A technician carries this bench pump in one hand, by a handle across its top. The handle must bear three times the pump's expected 6.75 kg: 3 × 6.75 × 9.81 = 199 N, say 200 N upward at the grip.

It stands on two brackets, one on each side of the pump. Their top faces are the datum. Each is 24.5 mm wide and 23 mm long, with a 6.6 mm hole for an M6 screw; the holes are 115 mm apart across the pump. A locking nut is held below each bracket's 4.5 mm plate, so the screws are driven from above.

The pump's cooling ribs end 1 mm below the datum, and fingers must fit over them. The shelf leaves 79 mm above it. The centre of gravity lies an estimated 15 mm from the screws toward the motor.

Indoor use at 10 to 40 °C, 3,000 pumps a year.

I mould the handle in one piece of PA6-GF30, for stiffness at low weight. It is 54 mm high, well inside the 79 mm allowed. The grip's underside is at 45 mm, which leaves 46 mm above the ribs for fingers, and there are about 98 mm between the posts.

The posts rise straight for 16 mm, then lean toward the motor. That puts the grip some 20 mm behind the screws, close to the centre of gravity, so the pump hangs nearly level. The price is bending in the posts. At the knee, each has two side walls of about 2.2 × 24 mm, and 100 N at 20 mm gives 100 × 20 / 422 = 5 MPa.

A leaning post would cover its own screw, so each has a pocket open to the top and front, straight above a 4.5 mm screw seat. Grip and posts are cored from below, with cross ribs in the grip, to keep the walls even. All pockets lie along one direction, so the mould needs no slides. The whole handle is to be tested at 200 N.

The part in CadQuery (millimetres):

```python
"""Handle."""

from math import radians, tan
import cadquery as cq

CLEAR = {4: 4.5, 5: 5.5, 6: 6.6}
BRACKET_T = 4.5
FOOT_X = 57.5
HANDLE_H = 54
KNEE_H = 16
GRIP_Z = 45
POST_W = 16.5
POST_L = 24
HANDLE_EDGE = 1.2
FRONT_LEAN, BACK_LEAN = 35, 33


def outline(points):
    """A polygon sketch; a third number rounds that corner."""
    s = cq.Sketch().polygon([p[:2] for p in points + points[:1]])
    for p in points:
        if len(p) > 2:
            s = s.vertices(cq.NearestToPointSelector((*p[:2], 0))).fillet(p[2]).reset()
    return s


def handle_profile():
    rise, y = HANDLE_H - KNEE_H, POST_L / 2
    return outline([(0.3 - y, 0), (y - 0.3, 0), (y, KNEE_H, 4), (y + rise * tan(radians(BACK_LEAN)), HANDLE_H, 5),
                    (rise * tan(radians(FRONT_LEAN)) - y, HANDLE_H, 12), (-y, KNEE_H, 4)])


def handle_pocket():
    """The screw pocket, open to the top."""
    slot = (
        cq.Workplane("XY", origin=(FOOT_X, 9 - 15, KNEE_H - 1))
        .rect(12, 30)
        .workplane(offset=HANDLE_H - KNEE_H + 2)
        .center(0, 13 - 9)
        .rect(13.4, 30)
        .loft(ruled=True)
    )
    bore = cq.Solid.makeCone(5.3, 5.5, KNEE_H - BRACKET_T, pnt=cq.Vector(FOOT_X, 0, BRACKET_T))
    return slot.union(cq.Workplane(obj=bore))


# The post widens towards the top
foot = (POST_W - 0.5) / 2
head = foot + (HANDLE_H + 1) * tan(radians(0.8))
body = (
    cq.Workplane("XZ", origin=(FOOT_X, 0, 0))
    .polyline([(-foot, 0), (foot, 0), (head, HANDLE_H + 1), (-head, HANDLE_H + 1)])
    .close()
    .extrude(50, both=True)
    .intersect(cq.Workplane("YZ").placeSketch(handle_profile()).extrude(2 * FOOT_X))
    .faces("<X or >X")
    .edges("not <Z")
    .fillet(HANDLE_EDGE)
)

grip_y = POST_L / 2 + 1
grip = (
    handle_profile()
    .push([(grip_y + 20, GRIP_Z + 20)])
    .rect(40, 40, mode="i")
    .reset()
    .vertices("<Y")
    .fillet(2)
    .reset()
    .vertices(cq.NearestToPointSelector((grip_y, GRIP_Z + 6, 0)))
    .fillet(6)
    .reset()
)
body = body.union(cq.Workplane("YZ").placeSketch(grip).extrude(FOOT_X))

# Cored from below for an even wall: (x, y, wide, long, up to)
for x, y, wide, long, top in [(FOOT_X, -8.8, 12, 2.2, 12), (FOOT_X, 8.8, 12, 2.2, 13), (FOOT_X, 23, 12.5, 17, HANDLE_H - 3.5),
                              *[(8 + 16 * k, 22.5, 15, 14.5, HANDLE_H - 3) for k in range(3)]]:
    core = cq.Sketch().rect(wide, long).vertices().fillet(1).reset()
    body = body.cut(cq.Workplane("XY", origin=(x, y, 0)).placeSketch(core).extrude(top, taper=0.6))

body = body.cut(cq.Workplane("XY", origin=(FOOT_X, 0, 0)).circle(CLEAR[6] / 2).extrude(KNEE_H))
body = body.cut(handle_pocket())

result = body.mirror("YZ", union=True)
```
